Two upright lattice plates, 3 mm thick, carry canisters under a drone. Their inner faces must stay 221 mm apart at two points, where each plate has a 4.5 mm hole for an M4 screw. A canister that swings may push or pull the plates with up to 200 N at such a point. The canisters' tops pass 50 mm below the holes. The rack is used outdoors, and 240 of these distance pieces are wanted a year.

The piece works as a strut and as a tie, so a straight bar with a thread in each end is enough. It is sawn from 10 mm round 6061 bar to 221 mm, tapped M4, 9 mm deep at both ends, and anodised.

As a strut with hinged ends it buckles at π² x 69,000 x 491 / 221² = 6.8 kN, far above 200 N. The diameter follows from the ends: it leaves 3 mm of metal round the thread and a shoulder that seats squarely on the plate round the 4.5 mm hole. It reaches only 5 mm below its axis, so the canisters pass well clear.

The model, in CadQuery:

```python
"""Rack spacer."""

import cadquery as cq

PITCH = {3: 0.5, 4: 0.7, 5: 0.8, 6: 1}  # ISO 261 coarse threads
RACK_Y = 112
RACK_T = 3
SPACER_D, SPACER_L = 10, 2 * RACK_Y - RACK_T


def blind_tapped(body, face, d, depth):
    return (
        body.faces(face).workplane().hole(d, depth)
        .faces(face).workplane().hole(d - PITCH[d], depth + 2 * PITCH[d])
    )


part = cq.Workplane("XY").circle(SPACER_D / 2).extrude(SPACER_L)
for end in ("<Z", ">Z"):
    part = blind_tapped(part, end, 4, 9)

result = part
```
